The right arm of a robot waitress doesn't move: it hangs at her side, bends at the elbow and rests its hand on a shelf. Heights count from the shelf's top, lengths forward from a stud on the torso's flank. The stud is 333 mm up: a 10 mm neck with a 20 mm washer 6 mm out from the flank. As the nylon torso swells it may sit 8 mm high or low. Two M5 screws come up through the shelf, 124 and 150 mm forward, 33 mm out from the flank. They lie inside a console, which the hand enters through an arch in its rear wall, 106 mm forward, 62 mm wide and 62 mm high. The arch is open at the bottom, and the console is lowered over the hand once the arm hangs on its stud. Two 4 mm cables with plugs leave the torso 26 mm below the stud and must come out at the hand unseen. A mirrored left arm is needed too. 120 right arms a year.

Cables must run inside, so the arm is a hollow PA6 moulding with a 3 mm wall. The shape is symmetrical about its own middle plane. One rotomould therefore makes both arms, and only the side on which they are opened differs.

The shoulder can't be screwed tight, since the stud moves. The inner wall has a keyhole instead. Its 22 mm wide lower part passes the stud's washer and the cable plugs, and its 12 mm upper part slides on the neck with 10 mm of float.

The hand carries the arm. Two rivet nuts in its underside take the shelf's screws, and a 16 mm hole in its tip lets the cables out inside the console.

The forearm is 56 x 58 mm and runs level into a round elbow 68 mm wide. An 8 mm hole in the elbow's outer face is the mould's vent; a plug closes it. The left arm's outer face is the mould's other side, so the mould needs a vent port on both sides, and the one not in use is shut.

CAD program (CadQuery, mm):

```python
"""Right arm.

z counts from the floor: the shelf's top is at z = 935. Forward is -x, and the stud is at x = 100, z = 1268.
y = 0 is the arm's middle plane; the torso's flank lies 33 from it, toward -y.
"""

import math
import cadquery as cq

RIVET_NUT = {4: (6.2, 11, 1, 11, 4.5), 5: (7.5, 12.7, 1, 13, 5.5)}  # slotted, for plastics: hole, head, its height, length when set, thread


def polar(radius, angle, x=0, y=0):
    return x + radius * math.cos(math.radians(angle)), y + radius * math.sin(math.radians(angle))


EDGE_R = 6
SLEEVE_D = 10
SMALL_PLUG_D = 8
WALL = 3
SPINE_X = 100
UPPER_ARM = ((968, 92, 149, 25, 120, 2.5, 2.5), (1013, 82, 150, 27, 116, 2.5, 2.5), (1118, 68, 150, 30, 109, 2.6, 2.6), (1215, 57, 149, 32, 103, 2.7, 2.7),
             (1278, 54, 146, 32, 100, 2.7, 2.7), (1303, 60, 140, 30, 100, 2.6, 2.6), (1318, 73, 128, 21, 100, 2.4, 2.4), (1325, 88, 113, 10, 100, 2.1, 2.1), (1326, 96, 104, 3, 100, 2, 2))
ELBOW_X = 126
ELBOW_Z = 965
ELBOW_R = 38
ELBOW_W = 68
ELBOW_EDGE = 18
ARM_BLEND = 3
FOREARM_W = 56
FOREARM_H = 58
FOREARM_R = 22
HAND_X = -70
HAND_SCREW_X = (-50, -24)
ARM_SCREW_Z = 1268
STUD_HEAD = 20
KEYHOLE_DROP, ARM_FLOAT = 26, 10  # ARM_FLOAT: how far the shoulder may lie high or low
ARM_LEAD_Z, LEAD_HOLE = ARM_SCREW_Z - KEYHOLE_DROP, 16  # the leads' plugs pass


def even(rows, count):
    """Rows at even steps, on curves that pass through the given ones and never overshoot them."""
    steps = [math.hypot(b[0] - a[0], max(abs(v - u) for u, v in zip(a[1:4], b[1:4]))) for a, b in zip(rows, rows[1:])]
    rates = [[(v - u) / h for u, v in zip(a, b)] for a, b, h in zip(rows, rows[1:], steps)]
    slopes = [rates[0], *([2 * p * q / (p + q) if p * q > 0 else 0 for p, q in zip(a, b)] for a, b in zip(rates, rates[1:])), rates[-1]]
    out = []
    for i in range(count):
        s, k = i * sum(steps) / (count - 1), 0
        while k < len(steps) - 1 and s > steps[k]:
            s, k = s - steps[k], k + 1
        t, h = s / steps[k], steps[k]
        out.append([(1 + 2 * t) * (1 - t) ** 2 * a + t * (1 - t) ** 2 * h * p + t * t * (3 - 2 * t) * b + t * t * (t - 1) * h * q
                    for a, b, p, q in zip(rows[k], rows[k + 1], slopes[k], slopes[k + 1])])
    return out


def section(z, front, back, half, mid, n_front, n_back, count=28):
    """Points round one row: n = 2 is an ellipse, 3 is full."""
    points = []
    for k in range(count):
        c, s = polar(1, 360 * (k + 3.5) / count)
        depth, n = (back - mid, n_back) if c > 0 else (mid - front, n_front)
        reach = (abs(c) ** n + abs(s) ** n) ** (-1 / n)
        points.append(cq.Vector(mid + depth * reach * c, half * reach * s, z))
    return points


def body(rows, wall=0, count=30):
    """A smooth upright solid through the rows, or the room that lies one wall inside it."""
    rings = [section(*row) for row in even(rows, count)]
    if wall:
        rings = [[p - (points[(k + 1) % len(points)] - points[k - 1]).cross(rings[min(i + 1, count - 1)][k] - rings[max(i - 1, 0)][k]).normalized() * wall
                  for k, p in enumerate(points)] for i, points in enumerate(rings)]
        for end in (0, -1):
            level = sum(p.z for p in rings[end]) / len(rings[end])
            rings[end] = [cq.Vector(p.x, p.y, level) for p in rings[end]]
    return cq.Solid.makeLoft([
        cq.Wire.assembleEdges([cq.Edge.makeSpline(points, periodic=True, parameters=list(range(len(points) + 1)))])
        for points in rings
    ])


def sharp_edges(solid):
    """The edges whose two faces don't run into each other."""
    sharp = []
    for edge in solid.Edges():
        middle = edge.positionAt(0.5)
        a, *b = [face.normalAt(middle) for face in edge.ancestors(solid, "Face").Faces()]
        if b and a.dot(b[0]) < 0.99:
            sharp.append(edge)
    return sharp


def arm_form(wall=0):
    elbow = (
        cq.Workplane("XZ", origin=(ELBOW_X, 0, ELBOW_Z))
        .cylinder(ELBOW_W - 2 * wall, ELBOW_R - wall)
        .edges("%CIRCLE")
        .fillet(ELBOW_EDGE - wall)
    )
    forearm = (
        cq.Workplane("YZ", origin=(HAND_X + wall, 0, ELBOW_Z))
        .rect(FOREARM_W - 2 * wall, FOREARM_H - 2 * wall)
        .extrude(ELBOW_X - HAND_X - 10)
        .edges("|X")
        .fillet(FOREARM_R - wall)
    )
    arm = (
        elbow.union(forearm)
        .faces("<X")
        .edges()
        .fillet(EDGE_R - wall)
        .union(cq.Workplane(obj=body(UPPER_ARM, wall, 44)))
    )
    return arm.newObject(sharp_edges(arm.val())).fillet(ARM_BLEND + wall)


def keyhole():
    """Seen from the side: the wide slot that the stud's head and the leads pass, and the narrow one above it."""
    wide, narrow = STUD_HEAD + 2, SLEEVE_D + 2
    return [
        cq.Workplane("XZ", origin=(SPINE_X, 0, ARM_LEAD_Z + length / 2)).slot2D(abs(length) + width, width, 90)
        for length, width in ((-KEYHOLE_DROP, wide), (KEYHOLE_DROP + ARM_FLOAT, narrow))
    ]


arm = arm_form().cut(arm_form(WALL))
for slot in keyhole():
    arm = arm.cut(slot.extrude(ELBOW_W))

lead_hole = cq.Workplane("YZ", origin=(HAND_X, 0, ELBOW_Z)).cylinder(24, LEAD_HOLE / 2)
vent = cq.Workplane("XZ", origin=(ELBOW_X, FOREARM_W / 2, ELBOW_Z)).cylinder(24, SMALL_PLUG_D / 2)  # the mould's vent
screw_holes = (
    cq.Workplane("XY", origin=(0, 0, ELBOW_Z - FOREARM_H / 2))
    .pushPoints([(x, 0) for x in HAND_SCREW_X])
    .cylinder(4 * WALL, RIVET_NUT[5][0] / 2)
)

result = arm.cut(lead_hole).cut(vent).cut(screw_holes)
```
